The right upper arm of a waitress-shaped robot is a shell round a steel tube. It is built in two halves round the welded tube, and we need the rear half: 200 a year.

Datum is the elbow's centre; heights run up the arm, and offsets are outward from the arm's line. The front half ends in the seam plane with this outline:

| Height | Middle | Half width |
|---|---|---|
| 60 | 7 | 49 |
| 140 | 5 | 52 |
| 258 | 0 | 51 |
| 300 | −13 | 63 |
| 340 | −26 | 72 |
| 369 | −42 | 74 |
| 385 | −62 | 63 |
| 393 | −92 | 44 |

At the elbow the outline is a circle of 56 mm radius, centred 4 mm outward. On the inner side, at −52, a flat steel plate closes the shoulder. Inside, an ABS rib is glued across the seam, from the armpit round the elbow to the shoulder; it is 5 mm thick and reaches 6 mm into either half.

The tube, 22 mm thick, runs up at +17.5 in the seam plane. It takes the tray's load; the shell only meets hands and wet cloths. The elbow should look round from behind.

Only appearance and knocks count here, so a thin shell is enough: ABS sheet, vacuum-formed, with a 3.2 mm wall. The seam plane holds the arm's greatest width, so the half comes off its form without an undercut.

Behind the seam the arm is 43 mm deep near the elbow and 66 mm at the shoulder, which leaves the steel tube well clear. The elbow closes in a dome, 56 mm in radius at the seam and 52 mm deep, almost a half ball.

The seam edge is trimmed 0.08 mm back from the plane, half of the glue line between the halves. The shoulder is cut flat, 0.1 mm short of the steel plate, and can be bonded to it. There are no holes or screws, so nothing breaks the surface from behind.

The model, in CadQuery:

```python
"""Right arm back. Origin in the elbow's centre, z up the arm, y to the rear. The sizes are the left arm's and are mirrored at the end, so outward is -x in the result."""

import math
import cadquery as cq

ARM_WALL = 3.2
ARM_SEAM, TRIM = 0.16, 0.1  # glue line between an arm's halves; what a trimmed rim stands back from its seam
ARMHOLE_X = -52
ARM_ROWS = [
    (0, 7, 44, 0, 37, 37, 2), (60, 7, 49, 0, 41, 43, 2), (140, 5, 52, 0, 47, 48, 2), (210, 3, 51, 0, 51, 52, 2), (258, 0, 51, 0, 55, 58, 2),
    (300, -13, 63, 0, 61, 66, 2), (340, -26, 72, 0, 60, 63, 2), (369, -42, 74, 0, 49, 49, 2), (385, -62, 63, 0, 34, 38, 2), (393, -92, 44, 0, 24, 26, 2),
    (425, -105, 30, 0, 20, 20, 2)]
CUFF_X = 4
CUFF_RADIUS = 56
ELBOW_BACK = 52


def between(rows):
    """The section at any share of the way along the rows, on curves that pass through them without overshoot."""
    steps = [math.hypot(b[0] - a[0], max(abs(b[1] - a[1]) + abs(b[2] - a[2]), abs(b[4] - a[4]))) for a, b in zip(rows, rows[1:])]
    run = [0]
    for step in steps:
        run.append(run[-1] + step)
    rates = [[(v - u) / h for u, v in zip(a, b)] for a, b, h in zip(rows, rows[1:], steps)]
    slopes = [rates[0], *([2 * p * q / (p + q) if p * q > 0 else 0 for p, q in zip(a, b)] for a, b in zip(rates, rates[1:])), rates[-1]]

    def row(share):
        k = min(max(sum(r <= share * run[-1] for r in run) - 1, 0), len(steps) - 1)
        h = steps[k]
        t = (share * run[-1] - run[k]) / h
        return [(1 + 2 * t) * (1 - t) ** 2 * a + t * (1 - t) ** 2 * h * p + t * t * (3 - 2 * t) * b + t * t * (t - 1) * h * q
                for a, b, p, q in zip(rows[k], rows[k + 1], slopes[k], slopes[k + 1])]
    return row


def surface(rows):
    """Gives spot(share, turn, depth): the point that lies depth under the skin."""
    row = between(rows)

    def skin(share, turn):
        z, x, half, y, front, back, fullness = row(share)
        c, s = math.cos(math.radians(turn)), math.sin(math.radians(turn))
        r = (abs(c) ** fullness + abs(s) ** fullness) ** (-1 / fullness)
        return cq.Vector(x + half * r * c, y + (back if s > 0 else front) * r * s, z)

    def spot(share, turn, depth=0):
        outward = (skin(share, turn + 0.5) - skin(share, turn - 0.5)).cross(skin(share + 0.004, turn) - skin(share - 0.004, turn))
        return skin(share, turn) - outward.normalized() * depth
    return spot


def lofted(spot, depth=0, seam=90, sections=24, points=24):
    """The solid that lies depth under a skin; its flat ends are cut off later. seam: the turn at which its face closes."""
    wires = []
    for i in range(sections):
        ring = [spot(i / (sections - 1), seam + 360 * k / points, depth) for k in range(points)]
        if i in (0, sections - 1):
            level = sum(p.z for p in ring) / points
            ring = [cq.Vector(p.x, p.y, level) for p in ring]
        edge = cq.Edge.makeSpline(ring, periodic=True, parameters=list(range(points + 1)))
        wires.append(cq.Wire.assembleEdges([edge]))
    return cq.Workplane(obj=cq.Solid.makeLoft(wires))


ARM = surface(ARM_ROWS)


def arm_body(depth=0):
    """The rear half of the left upper arm with its elbow, a dome."""
    radius, height = CUFF_RADIUS - depth, ELBOW_BACK - depth
    ball = (radius ** 2 + height ** 2) / (2 * height)
    rear = cq.Workplane().box(1000, 500, 1000, centered=(True, False, True))
    dome = cq.Workplane(origin=(CUFF_X, height - ball, 0)).sphere(ball).intersect(rear)
    return lofted(ARM, depth, -90, 34).intersect(rear).union(dome)


bounds = cq.Workplane(origin=(ARMHOLE_X + TRIM, ARM_SEAM / 2, -100)).box(300, 200, 600, centered=False)

back = arm_body().intersect(bounds).cut(arm_body(ARM_WALL))

result = back.mirror("YZ")
```
